This part closes the front of a catapult rail, lets 10 bar air into its bore and stops the carriage. Measure from the bore axis and the rail's front face.

- Rail: barrel 56 square with a 50 mm bore; M5 threads at ±22 by ±22, one M10 thread 33.5 up. Flange sealant closes the joint, and a mandrel centres the block on the bore as it is screwed on.
- Rope, 4 mm: leaves on the axis through a 10 mm gland, returns 62 up.
- Sheave cheeks: 24 apart, M5 bolts 58 ahead, 11 above and below the axis.
- Buffers: hit two M8 anvil screws 66 up, 20 each side, pushing forward with 16 kN in all.
- Carriage plate: passes 48 to 53 up, with a 62 wide notch.
- Firing valve: flat 55 below, 50.2 long; 18 mm port 18 ahead, M6 screws ±19 across, ±9 along.
- Rope keeper: two M5 screws 22 each side, 36 ahead, on a face 42 up.
- M5 silencer for a small bleed.

Outdoor use, 200 a year.

Everything here meets on five sides of one piece, and 16 kN passes through it, so I mill it from 6061-T6.

The body is 56 wide and 50 long, which keys it into the valve's flat. Air rises through the 18 mm port into a 32 mm chamber, 36 deep, and on into the bore. A 1.5 mm recess round the port holds a 20 × 2 O-ring.

Above 42 mm only a post remains, 56 wide and 16 thick, so the carriage's notch clears it by 3 mm a side. The anvils bend it at its foot: 16,000 N × 24 mm / (56 × 16² / 6) = 161 MPa, against about 275 MPa yield. The block tends to tip about the barrel's lower edge, so the M10 screw carries 16 × 94 / 61.5 = 24.5 kN; in A4-80 its proof load is 34.8 kN.

A 24 mm tongue in front takes the sheave cheeks. The rope gland is pressed into a reamed bore 30 mm long.

The model, in OpenSCAD:

```openscad
/* Head block. Stands on the valve's flat and leads the air into the bore. It carries the sheave, and on its post the anvils; the neck screw holds it against the 16 kN that stop the carriage.
The solid has x across, y up from the bore's axis and z forward from the rail's front face. The constants count y aft from the sheave's axis, 104 ahead of that face, and z up. */

$fn = 96;
eps = 0.01;

BARREL = 56;
PORT = 22;
NECK_PORT = 33.5;
TRACK_TOP = 42;
RAIL_FRONT = 104;
HEAD_T = 50;
HEAD_TONGUE = 16;
HEAD_TONGUE_W = 24;
HEAD_LOW = -55;
HEAD_TOP = 76;
HEAD_POST = 16;
SHEAVE_R = 31;
ROPE_Z = 2 * SHEAVE_R;
CHEEK_BOLTS = [[46, 11], [46, -11]];
KEEPER_Y = 68;
KEEPER_SCREW_X = 22;
BUFFER_X = 20;
BUFFER_Z = 66;
AIR_PORT_Y = 86;
AIR_PORT_D = 18;
VALVE_SCREWS = [38, 18];
BLEED_Z = -47;
HEAD_L = HEAD_T + HEAD_TONGUE;
HEAD_CHAMBER = 36;
GLAND_D = 10;
PORT_RING = [20, 2, 1.5];  // O-ring 20 x 2 and the depth of its recess

// A drilled hole from its mouth up along z, open at both ends.
module bore(d, deep) {
    translate([0, 0, -eps]) cylinder(d = d, h = deep + 2 * eps);
}

// A blind tapped hole has its core drilled three pitches deeper.
module tapped(d, pitch, deep) {
    translate([0, 0, -eps]) {
        cylinder(d = d, h = deep + eps);
        cylinder(d = d - pitch, h = deep + 3 * pitch + eps);
    }
}

module body() {
    difference() {
        translate([-BARREL / 2, HEAD_LOW, 0])
            cube([BARREL, HEAD_TOP - HEAD_LOW, HEAD_T]);
        translate([-BARREL, TRACK_TOP, HEAD_POST])
            cube([2 * BARREL, HEAD_TOP - TRACK_TOP + 1, HEAD_T - HEAD_POST + 1]);
    }
    translate([0, 0, HEAD_T - eps])
        linear_extrude(HEAD_TONGUE + eps)
            offset(r = 2) offset(delta = -2)
                square([HEAD_TONGUE_W, 38], center = true);
}

module head_screws() {
    for (x = [-PORT, PORT], y = [-PORT, PORT])
        translate([x, y, 0]) bore(5.5, HEAD_T);
}

module neck_screw() {
    translate([0, NECK_PORT, 0]) bore(10.5, HEAD_T);
}

module anvil_bores() {
    for (x = [-BUFFER_X, BUFFER_X])
        translate([x, BUFFER_Z, 0]) bore(8.2, HEAD_POST);
}

module cheek_bores() {
    for (b = CHEEK_BOLTS)
        translate([HEAD_TONGUE_W / 2, b[1], RAIL_FRONT - b[0]])
            rotate([0, -90, 0]) bore(5.5, HEAD_TONGUE_W);
}

module keeper_taps() {
    for (x = [-KEEPER_SCREW_X, KEEPER_SCREW_X])
        translate([x, TRACK_TOP, RAIL_FRONT - KEEPER_Y])
            rotate([90, 0, 0]) tapped(5, 0.8, 9);
}

module bleed() {
    translate([BARREL / 2, BLEED_Z, RAIL_FRONT - AIR_PORT_Y])
        rotate([0, -90, 0]) {
            bore(2, BARREL / 2 - 6);
            tapped(5, 0.8, 6);
        }
}

module air_port() {
    translate([0, HEAD_LOW, RAIL_FRONT - AIR_PORT_Y])
        rotate([-90, 0, 0]) {
            bore(AIR_PORT_D, -HEAD_LOW - 10);
            translate([0, 0, -eps])
                cylinder(d = PORT_RING[0] + 2 * PORT_RING[1], h = PORT_RING[2] + eps);
            for (i = [-1, 1], j = [-1, 1])
                translate([i * VALVE_SCREWS[0] / 2, j * VALVE_SCREWS[1] / 2, 0])
                    tapped(6, 1, 15);
        }
}

difference() {
    body();
    translate([0, 0, -eps]) cylinder(d = 32, h = HEAD_CHAMBER + eps);
    head_screws();
    neck_screw();
    bleed();
    anvil_bores();
    cheek_bores();
    keeper_taps();
    translate([0, ROPE_Z, 0]) bore(8, HEAD_POST);
    translate([0, 0, HEAD_CHAMBER]) bore(GLAND_D, HEAD_L - HEAD_CHAMBER);
    air_port();
}
```
